The latch of an oven door turns on the door's side rim, which is only 1.5 mm steel sheet. Provide what holds its pivot and its end stop, behind that sheet.

The pivot is a standard shoulder screw: shoulder 8 x 10, thread M6 x 11. For the handle to run freely the shoulder must stand 6.5 mm out of the rim's outer face. The stop is a 5 x 16 grooved pin, 5 mm proud of the same face. Its centre is 31.9 above the pivot and 2.8 toward the chamber.

A hand may push the handle against the stop with 150 N at 59 mm from the pivot. The arm meets the pin at 29 mm, so the pin takes 305 N.

Inside the rim there is 9.4 mm free on either side of the pivot's centre and 30 mm of depth. The door is powder coated. Quantity: 600.

The sheet cannot hold a thread or a loaded pin, so a solid block is welded behind it. S235 welds readily to the door. It is sawn from 16 x 12 bar, 52 long, and then only needs its holes. The 16 mm width fits the 18.8 available.

The shoulder is 10 long and must show 6.5, so 3.5 has to be sunk. The rim accounts for 1.5; a counterbore 10 across and 2 deep gives the rest and a machined seat. Below it the hole is tapped M6 through the block.

The stop pin has a 5 mm hole right through, and 9.5 mm of the pin sits in the block. With 305 N acting about 4.8 mm above the block's face, the hole's edge sees about 45 MPa, well within S235.

The block reaches 12 mm below the pivot and 8 above the pin's centre, so there is metal round both.

The model, in CadQuery:

```python
"""Latch block. z = 0 lies on the door's rim; the pivot's shoulder seats in the counterbore."""

import math

import cadquery as cq

BAR_W = 16
LATCH_HUB_D = 22
LATCH_LIFT = 60
PIVOT_D = 8
PIVOT_M = 6
PIVOT_SUNK = 2
LATCH_BACK = LATCH_HUB_D / 2
STOP_PIN_D = 5
STOP_ALONG = 29
STOP_ACROSS = LATCH_BACK + STOP_PIN_D / 2
LIFT = math.radians(LATCH_LIFT)
STOP_AT = (
    STOP_ALONG * math.cos(LIFT) - STOP_ACROSS * math.sin(LIFT),
    STOP_ALONG * math.sin(LIFT) + STOP_ACROSS * math.cos(LIFT),
)
LATCH_BLOCK_ENDS, LATCH_BLOCK_T, PIVOT_SEAT_D = (-12, 40), 12, PIVOT_D + 2

block = (
    cq.Workplane("XY", origin=(0, LATCH_BLOCK_ENDS[0], -LATCH_BLOCK_T))
    .box(
        BAR_W,
        LATCH_BLOCK_ENDS[1] - LATCH_BLOCK_ENDS[0],
        LATCH_BLOCK_T,
        centered=(True, False, False),
    )
    .faces(">Z")
    .workplane(origin=(0, 0, 0))
    .pushPoints([(0, 0)])
    .cboreHole(PIVOT_M, PIVOT_SEAT_D, PIVOT_SUNK)
    .pushPoints([STOP_AT])
    .hole(STOP_PIN_D)
)

result = block
```
